Between a generator's engine and its rubber mounts we need a carrier. Engine and alternator weigh 24 kg and shake by a few millimetres. Datum: machine centre; x right, y rearward; mm.

The engine's flat foot covers x −76 to 116, y 30 to 134, and takes four M8 bolts at x −61 and 101, y 44 and 120. An oil spout, 14 across, points down from it at (90,82).

The four mounts are rubber buffers, 20 across, with M8 studs pointing up at x ±134, y −22 and 150. Their tops share one level, and the engine's foot may stand directly above it. The frame's rear uprights begin at y 173. The part lives in oil mist and warm air, and must not sag or crack from the shaking. Quantity: 50,000 a year.

The mounts stand wider apart than the engine's bolts, so the carrier works in bending. I make it from 3 mm galvanised DX51D steel in a progressive die, as an H: a middle under the engine and an arm over each pair of mounts.

Lips, 18 mm high, turn up along the front and back of the middle. With 60 N on each mount, the moment at the left engine bolts is 2 x 60 x 73 = 8,800 N mm. The lipped section takes it at about 17 MPa; flat sheet would see 55. Where the lips end, 26 mm from the mounts' line, the plain sheet sees about 19. This is at rest, and shaking adds to it, so the margin is wanted.

The lips are 124 mm apart outside, which leaves the engine's foot flat sheet to stand on. The arms run from y −40 to 168, clear of the uprights, and have a lip along their outer edge. M8 holes are 9 mm, and a 22 mm hole clears the oil spout by 4 mm.

CAD program (OpenSCAD, mm):

```openscad
// Cradle.

$fn = 96;

BOTH = [1, -1];
DRAIN = [90, 82];
MOUNTS = [for (s = BOTH, y = [-22, 150]) [s * 134, y]];
ENGINE_BOLTS = [for (x = [-61, 101], y = [44, 120]) [x, y]];
CRADLE_X = 108;
CRADLE_Y = [20, 144];
ARM_X = [114, 151];
ARM_Y = [-40, 168];
CRADLE_T = 3;
CRADLE_LIP = 18;

y0 = CRADLE_Y[0];
y1 = CRADLE_Y[1];
t = CRADLE_T;
eps = 0.01;

// A rectangle whose two lower corners are rounded
module trough(x0, x1, z0, z1, r) {
    hull() {
        for (x = [x0 + r, x1 - r])
            translate([x, z0 + r]) circle(r);
        translate([x0, z1 - 1]) square([x1 - x0, 1]);
    }
}

// A sheet bent up at both sides, from a floor on z = 0
module bent_sheet(x0, x1) {
    difference() {
        trough(x0, x1, 0, CRADLE_LIP, 2 * t);
        trough(x0 + t, x1 - t, t, CRADLE_LIP + eps, t);
    }
}

// An H: the engine stands on its middle, and each arm on two mounts.
module web() {
    x = ARM_X[0] + eps;
    translate([-x, y0 + 2 * t, 0])
        cube([2 * x, y1 - y0 - 4 * t, t]);
}

module channel() {
    translate([-CRADLE_X, 0, 0])
        rotate([90, 0, 90])
            linear_extrude(2 * CRADLE_X)
                bent_sheet(y0, y1);
}

// A bend along y, up from a plate on z = 0 to a lip whose outer face is at x = ARM_X[1]
module arm() {
    r = 6;
    intersection() {
        // Only the outer half of this sheet lies within the arm's outline
        translate([0, ARM_Y[1] + eps, 0])
            rotate([90, 0, 0])
                linear_extrude(ARM_Y[1] - ARM_Y[0] + 2 * eps)
                    bent_sheet(2 * ARM_X[0] - ARM_X[1], ARM_X[1]);
        translate([0, 0, -eps])
            linear_extrude(CRADLE_LIP + 2 * eps)
                hull() {
                    for (y = [ARM_Y[0] + r, ARM_Y[1] - r])
                        translate([ARM_X[0] + r, y]) circle(r);
                    translate([ARM_X[1], ARM_Y[0]])
                        square([eps, ARM_Y[1] - ARM_Y[0]]);
                }
    }
}

module holes() {
    translate([0, 0, -eps])
        linear_extrude(t + 2 * eps) {
            for (p = concat(MOUNTS, ENGINE_BOLTS))
                translate(p) circle(d = 9);
            translate(DRAIN) circle(d = 22);
        }
}

difference() {
    union() {
        web();
        channel();
        arm();
        mirror([1, 0, 0]) arm();
    }
    holes();
}
```
